The blade of a hoe hangs on an upright shank, 60 mm wide and 20 thick, that can be slid up and down to set the working depth. Your piece presses the shank against its holder.

Datum is the centre of the holder. The holder has four M12 threads, 76 mm apart across the shank and 33 mm apart in height, and their bolts pull about 25 kN each. Two carrier plates embrace the shank at front and back. Their edges end 2 mm short of its outer face, where your piece lies. From 61 mm in front of the shank's middle, though, they stand out up to 15 mm beyond that face.

A small bolt in the shank's outer face, 110 mm above datum at the middle setting, has a head 13 mm across flats and 5.3 mm high. When the clamp is slackened, that head must land on your piece after the shank has dropped 50 to 65 mm. It all works in mud. Make 150 a year.

The bolts stand 8 mm outside the shank's edges, so they try to bend the clamp round it. Two of them pull 50 kN on that 8 mm lever: 400 Nm. A plate 90 mm high and 12 mm thick has 2,160 mm3 there, which gives 185 MPa, about half of what S355 bears.

The height also sets the drop. With the upper edge 45 mm above datum and the bolt head's corner reaching 7.5 mm down, the shank stops after 57 mm. At 12 mm thick the edge catches the whole 5.3 mm head.

The width is 114 mm, so that 12 mm of steel remain outside each bolt hole. The holes are 13.5 mm, and the corners have 10 mm radii. There is no bend and no machined face: the laser cuts the outline and holes in one go, and the flat plate clears the carrier's edges because they stand back. Its front end, 57 mm from the shank's middle, stays 4 mm short of where they stand out.

The model, in CadQuery:

```python
"""Shank clamp, lying flat: x runs across the shank and y up.

The origin is the middle of the clamp's outer face, level with the datum; the face at z = 12 lies on the shank.
"""

import cadquery as cq

CLEAR = {4: 4.5, 6: 6.6, 10: 11, 12: 13.5, 14: 15.5}  # clearance holes
HOLDER_L = 104
HOLDER_BOLTS = (76, 33)  # 60 Nm
SHANK_CLAMP_H, SHANK_CLAMP_T, SHANK_CLAMP_R = 90, 12, 10

clamp = (
    cq.Workplane("XY")
    .box(HOLDER_L + SHANK_CLAMP_R, SHANK_CLAMP_H, SHANK_CLAMP_T, centered=(True, True, False))
    .edges("|Z")
    .fillet(SHANK_CLAMP_R)
    .faces(">Z")
    .workplane(origin=(0, 0, SHANK_CLAMP_T))
    .rarray(*HOLDER_BOLTS, 2, 2)
    .hole(CLEAR[12])
)

result = clamp
```
